A robot's hose boom swivels on a 35 mm vertical journal, inside an aluminium hub of 48 mm outside diameter, and a bought index plunger must lock it for transport. The plunger points at the journal's axis. It has an M20 x 1.5 thread, 33 mm long, below a hexagon of 22 mm across flats, and its drawn-back pin ends flush with the thread and must clear the journal by 0.5 mm. Design the piece that gives the plunger its seat on the hub; the lock holds 124 N m, which is 7.1 kN across the pin at the journal's surface. It is used outdoors, and 300 are needed a year.

The hub's own wall is too thin to hold a 33 mm thread, so a block must stand out from it. The seat's distance follows from the plunger: 17.5 mm of journal radius, 0.5 mm of clearance and 33 mm of thread put it 51 mm from the axis.

I saw the block from 32 mm square 6061 bar, which welds to an aluminium hub. That leaves 6 mm of metal beside the M20 thread at its thinnest, and a seat larger than the hexagon's 25.4 mm corners.

The inner end is coped to a radius of 24.1 mm, 0.1 mm over the hub. The blank reaches in to 18.5 mm from the axis, so its cheeks wrap round the hub, and the weld gets a long line on which to carry the sideways load.

The hole is drilled and tapped only after welding. Hub and block then share one continuous thread, and weld distortion cannot tilt the pin.

CAD program (FreeCAD, mm):

```python
"""Park boss. Along +x from the hub's axis; welded on, then tapped M20 x 1.5."""

import FreeCAD as App
import Part
from FreeCAD import Vector

SPINDLE_D = 48
JOURNAL_D = 35
PARK_D = 20
PARK_THREAD = 33
PARK_BOSS_W = 32
PARK_BOSS_ROOT = 18.5
PARK_SEAT = JOURNAL_D / 2 + 0.5 + PARK_THREAD
COPE_R = SPINDLE_D / 2 + 0.1

boss = Part.makeBox(
    PARK_SEAT - PARK_BOSS_ROOT,
    PARK_BOSS_W,
    PARK_BOSS_W,
    Vector(PARK_BOSS_ROOT, -PARK_BOSS_W / 2, -PARK_BOSS_W / 2),
)
bore = Part.makeCylinder(PARK_D / 2, PARK_SEAT + 1, Vector(0, 0, 0), Vector(1, 0, 0))
cope = Part.makeCylinder(COPE_R, 2 * PARK_BOSS_W, Vector(0, 0, -PARK_BOSS_W))
boss = boss.cut(bore).cut(cope)

result = boss
Part.show(result)
```
